- Ends the air hose of a therapy glove. A user with one good hand locks it into the controller and frees it again.
- Datum: the socket's mouth, y into the socket.
- Socket: 8.5 mm bore to y 4.6, narrowing within 1 mm to 7.2 mm, which runs to y 11.
- Two opposite keyways, 2.7 mm wide and reaching 5.15 mm from the axis, lead to y 2. Behind them, windows 2.3 mm long let something turn by 35° behind the socket's front flange.
- Hose: silicone, 4 mm bore, 7 mm outside, held by a crimped ferrule 6 mm long.
- Must seal from −45 to +85 kPa, and hold a 30 N tug on the hose.
- 20,000 a year.

The keyways and windows call for a bayonet: push, then turn by 35°. Two lugs, 2.4 mm wide and 2 mm long, reach 5 mm from the axis. Under a 30 N tug they bear on the flange with about 9 MPa, low for acetal.

The seal is a 4 × 2 mm O-ring in a groove 4 mm across at y 7.6. In the 7.2 mm bore it has 1.6 mm of room, a squeeze of 20 %. Its outside is 8 mm, so it passes the 8.5 mm mouth and the windows untouched and seals only in the narrow bore.

Behind the mouth comes a winged grip, 12 mm long and 10.4 mm across. Then follows a 6 mm nipple with a 5 mm barb, as long as the ferrule that clamps the hose on it.

The grip is a tube 5.4 mm across with four lengthwise wings, 1.5 mm thick at the tube and 1.4 mm at the edge. Rings would help the fingers to pull but not to turn, and the wall of a solid grip would be 4 mm thick against 1 mm in the nipple, so the acetal would sink and draw voids. A solid shank in the socket's mouth would have a wall of 3 mm, which would draw voids under the lugs, so tube and wings run on through it to y 4, there 8.2 mm across, with the lugs on two of the wings. The lugs end at y 4.15: hollows as long as the shank, to y 4.3, would leave a slit of 0.15 mm in front of them, too thin for the mould's steel. The thickest places left are the lugs, 2 by 2.4 mm, and the collar between them and the groove, 2.2 mm. Two wings lie in the mould's split and two square to it, so that all of them draw.

The part is injection-moulded, split lengthwise for lugs, groove, wings and barb. The split crosses the groove's floor, where the O-ring seals, so flash and mismatch there must stay under 0.05 mm. Core pins from both ends form the passage, which is narrowest, 2.2 mm, at the grip's shoulder.

The model, in build123d:

```python
"""Air plug."""

import math
from collections import namedtuple
from build123d import *

DRAFT, PLAY = 0.6, 0.15  # PLAY: a side, between mouldings that run or slip
Hose = namedtuple("Hose", "outside bore shank barb passage nipple")
FEED = Hose(7, 4, 4.5, 5, 2.4, 6)  # 4 x 7 tube and the nipples that take it
PLUG_NOSE = 10.4
NOSE_D = 6.9
GRIP = 12
GRIP_D = 10.4
GRIP_TUBE, WING = 5.4, 1.5  # the tube within the grip, and the thickness of its four wings
O_RING, O_RING_AT = (4, 2), 7.6  # O-ring 4 x 2, squeezed 20 %, which passes the bayonet untouched
SOCKET_MOUTH = (8.5, 4.6)
BAYONET_AT = 2
BAYONET_LUG = (2.4, 2, 5)


def tan(angle):
    return math.tan(math.radians(angle))


def turned_part(profile):
    """A solid of revolution about y, from (radius, y) corners."""
    with BuildPart() as body:
        with BuildSketch():
            Polygon(*profile, align=None)
        revolve(axis=Axis.Y)
    return body.part


def nipple(hose, root):
    """The outside of a barbed nipple, from its tip back to its root at y = root; it points to -y."""
    tip = root - hose.nipple
    return [(hose.shank / 2 - 0.1, tip), (hose.barb / 2, tip + hose.nipple / 2), (hose.shank / 2, tip + hose.nipple / 2 + 0.3), (hose.shank / 2, root)]


def plug_passage(past=0):
    """Drafted both ways from the grip's shoulder."""
    ends = (-GRIP - FEED.nipple - past, 0, PLUG_NOSE + past)
    return turned_part([(0, ends[0]), *[(FEED.passage / 2 - 0.1 + abs(y) * tan(DRAFT), y) for y in ends], (0, ends[-1])])


# Twist-lock plug with a winged grip and two bayonet lugs
groove, cord, shank = O_RING[0] / 2, O_RING[1], SOCKET_MOUTH[0] / 2 - PLAY
root, edge = WING / 2, WING / 2 - GRIP_D * tan(DRAFT)
grip = [(GRIP_D / 2 - 0.7, 0.1 - GRIP), (GRIP_D / 2, 0.8 - GRIP), (GRIP_D / 2, -0.8), (GRIP_D / 2 - 0.7, -0.1)]
nose = [(shank, -0.05), (shank, SOCKET_MOUTH[1] - 0.3), (NOSE_D / 2, SOCKET_MOUTH[1] + 0.4), (NOSE_D / 2, O_RING_AT - 0.7 * cord), (groove, O_RING_AT - 0.65 * cord),
        (groove, O_RING_AT + 0.65 * cord), (NOSE_D / 2, O_RING_AT + 0.7 * cord), (NOSE_D / 2, PLUG_NOSE - 0.6), (NOSE_D / 2 - 0.5, PLUG_NOSE), (0, PLUG_NOSE)]
body, passage = turned_part([(0, -GRIP - FEED.nipple), *nipple(FEED, -GRIP), *grip, *nose]), plug_passage(1)
width, length, reach = BAYONET_LUG
with BuildPart() as piece:
    add(body)
    with BuildSketch(Plane.XZ.offset(GRIP)):  # four hollows leave the tube and its wings; they end just short of the lugs' front, so that no slit is left there
        with PolarLocations(0, 4):
            Polygon((root, root), (GRIP_D, edge), (GRIP_D, GRIP_D), (edge, GRIP_D), align=None)
        Circle(GRIP_TUBE / 2, mode=Mode.SUBTRACT)
    extrude(amount=-GRIP - BAYONET_AT - length, mode=Mode.SUBTRACT)
    with Locations((0, BAYONET_AT + PLAY + length / 2, 0)):
        Box(width, length, 2 * reach)
    add(passage, mode=Mode.SUBTRACT)

result = piece.part
```
